Job: a short link that carries the push of a hand trigger to a lever, in an implant gun for cattle. Its two joints are 15.5 mm apart.

At the trigger end it turns about 15° on a slotted spring pin of 1/8 inch, which may measure 3.43 mm before it is driven and is driven with the link in place. At the lever end it turns about 60° on a fixed steel shoulder, 4 mm in diameter and 1.8 mm long, between the lever's face and a 6 mm head. The link has to lie within that length and stay free.

The worst squeeze puts 174 N of compression through it. It works unsealed in damp air and gets no oil. We build 10,000 guns a year, with one of these in each.

Nothing here asks for more than a flat strip with two holes. I blank it from 1.5 mm DC01, the cheap soft grade, then tumble and zinc plate it.

The 1.8 mm shoulder leaves 0.3 mm of side play, enough for plating and a small burr. The link is 8 mm wide with full round ends, so about 1.9 mm of metal stands round the larger hole. There the section is (8 − 4.2) × 1.5 = 5.7 mm², and 174 N gives 31 MPa. At 15.5 mm long it won't buckle.

The hole for the shoulder is 4.2 mm, which leaves 0.2 mm for a punched hole to turn freely. The other is 3.5 mm, so that the spring pin passes at its full 3.43 mm while it is driven.

The model, in CadQuery:

```python
"""Lower link."""

import cadquery as cq

PUNCHED_PLAY = 0.2
LINK_T = 1.5
LINK_W = 8
LOWER_LINK = 15.5
DRIVE_EYE = 3.5
SHOULDER_D = 4
LOWER_LINK_HOLES = [((0, 0), SHOULDER_D + PUNCHED_PLAY), ((LOWER_LINK, 0), DRIVE_EYE)]
holes = LOWER_LINK_HOLES
thickness = LINK_T

part = (
    cq.Workplane("XY")
    .center(LOWER_LINK / 2, 0)
    .slot2D(LOWER_LINK + LINK_W, LINK_W)
    .extrude(thickness)
)
for at, diameter in holes:
    part = part.cut(
        cq.Workplane("XY").center(*at).circle(diameter / 2).extrude(thickness)
    )

result = part
```
